- Carries the drive motor's torque to a crown wheel in the gearbox of a small floor robot, slowing it 4.8 : 1.
- Datum: the motor's mounting face, on its shaft axis.
- Motor shaft: 2.0 mm, knurled, ends at 9 mm. The motor's bearing boss reaches 1.6 mm.
- Crown wheel: PA6, 48 face teeth, module 0.5, pressure angle 20°. Its teeth lie 4.6 to 5.8 mm from the datum. Their tips come within 2.17 mm of the shaft axis, and the disc behind them lies at 3.28 mm.
- 10,000 rpm in use, 13,000 unloaded; 2.3 N mm at stall.
- Greased, indoors.
- 200,000 a year.

A ratio of 4.8 to a 48-tooth wheel means 10 teeth. So few teeth are undercut at 20°, so I shift the profile outward by 0.3 module, which thickens their roots. The tips then stand at 3.1 mm radius, 0.18 short of the crown's disc, and the roots at 2.03, clear of the crown's tips.

Acetal runs well against PA6 with grease, and moulds these teeth finished. The stall force is only 2.3 / 2.5 = 0.9 N.

The pinion runs from 3 to 8 mm. That covers the crown's teeth with more than 1.5 mm to spare on both sides, stays 1.4 mm off the bearing boss and gives a 5 mm grip. The bore is 1.94 mm, so it presses onto the knurl, with about 1 mm of plastic left under the tooth roots. A 0.2 mm lead-in starts it straight.

The model, in build123d:

```python
"""Motor pinion."""

from math import acos, cos, degrees, pi, radians, sin, tan
from build123d import *

def polar(r, angle, about=(0, 0)):
    return about[0] + r * cos(radians(angle)), about[1] + r * sin(radians(angle))


R = 125
DRAFT = 1
MODULE, SHIFT, BACKLASH = 0.5, 0.3, 0.1
Z_MOTOR = 10
TIGHT_BORE = 1.94


def prism(outline, z0, z1, draft=DRAFT, blend=0.0):
    """blend rounds the edges at z1."""
    face = outline.face()
    face = face if face.normal_at().Z > 0 else -face
    rise = (0, 0, abs(z1 - z0))
    solid = Solid.extrude_taper(face, rise, draft) if draft else Solid.extrude(face, rise)
    solid = solid.fillet(blend, solid.faces().sort_by(Axis.Z)[-1].edges()) if blend else solid
    return (solid if z1 > z0 else solid.mirror(Plane.XY)).moved(Pos(0, 0, z0))


def inside_corners(shape):
    """The edges at which two faces meet in a sharp inside corner."""
    sides = {}
    for face in shape.faces():
        for edge in face.edges():
            sides.setdefault(edge, []).append(face)
    corners = ShapeList()
    for edge, both in sides.items():
        if len(both) == 2:
            first, second = (face.normal_at(edge @ 0.5) for face in both)
            if first.cross(second).dot(edge % 0.5) < -0.3:
                corners.append(edge)
    return corners


def rooted(body, z, radius):
    """The body with a fillet round its foot, where it stands on a face at z or hangs from it."""
    ground = Solid.make_box(4 * R, 4 * R, 1, Plane((-2 * R, -2 * R, z - (body.center().Z > z))))
    whole = ground.fuse(body)
    return whole.fillet(radius, inside_corners(whole).filter_by_position(Axis.Z, z - 0.01, z + 0.01)).cut(ground)


def pad(outline, z0, z1, draft=DRAFT, at=((0, 0),), mode=Mode.ADD, blend=0.0, root=0.0):
    body = prism(outline, z0, z1, draft, blend)
    body = rooted(body, z0, root) if root else body
    with Locations(*at):
        add(body, mode=mode)


def revolved(profile):
    """A solid about z from (radius, z) corners; a third number rounds its corner."""
    with BuildPart() as round_body:
        with BuildSketch(Plane.XZ) as section:
            Polygon(*[corner[:2] for corner in profile], align=None)
            for r, z, blend in (corner for corner in profile if any(corner[2:])):
                fillet(section.vertices().sort_by_distance((r, z))[0], blend)
        revolve()
    return round_body.part


def turn(profile, at=((0, 0),), mode=Mode.ADD, root=0.0):
    """root rounds its foot, at the level of the first corner."""
    body = revolved(profile)
    body = rooted(body, profile[0][1], root) if root else body
    with Locations(*at):
        add(body, mode=mode)


def bore(d, z0, z1, at=((0, 0),), draft=0, lead=0.0, blend=0.0):
    """A hole from its mouth at z0, with a lead-in chamfer."""
    mouth = [(d / 2 + lead, z0), (d / 2, z0 + (lead if z1 > z0 else -lead))] if lead else [(d / 2, z0)]
    turn([(0, z0), *mouth, (d / 2 - abs(z1 - z0) * tan(radians(draft)), z1, blend), (0, z1)], at, Mode.SUBTRACT)


def involute(angle):
    return tan(angle) - angle


PRESSURE = radians(20)


def half_tooth(teeth, shift, r):
    """Half the angle that a tooth fills at radius r."""
    base = MODULE * teeth / 2 * cos(PRESSURE)
    thick = MODULE * (pi / 2 + 2 * shift * tan(PRESSURE)) - BACKLASH / 2
    return thick / (MODULE * teeth) + involute(PRESSURE) - involute(acos(min(base / r, 1)))


def spur(teeth, shift=0.0):
    """The outline of an involute gear with a tooth on +x."""
    pitch = MODULE * teeth / 2
    root, tip = pitch - MODULE * (1.25 - shift), pitch + MODULE * (1 + shift - 0.1 * (shift > 0))
    start = max(root, pitch * cos(PRESSURE))
    with BuildSketch() as outline:
        with BuildLine():
            for k in range(teeth):
                flank = lambda r, side, n=k: polar(r, 360 * n / teeth + side * degrees(half_tooth(teeth, shift, r)))
                for side in (-1, 1):
                    ThreePointArc(flank(start, side), flank(0.6 * start + 0.4 * tip, side), flank(tip, side))
                    if start > root:
                        Line(flank(root, side), flank(start, side))
                Line(flank(tip, -1), flank(tip, 1))
                Line(flank(root, 1), flank(root, -1, k + 1))
        make_face()
    return outline.sketch


with BuildPart() as pinion:
    pad(spur(Z_MOTOR, SHIFT), 3, 8, 0)
    bore(TIGHT_BORE, 3, 8, lead=0.2)

result = pinion.part
```
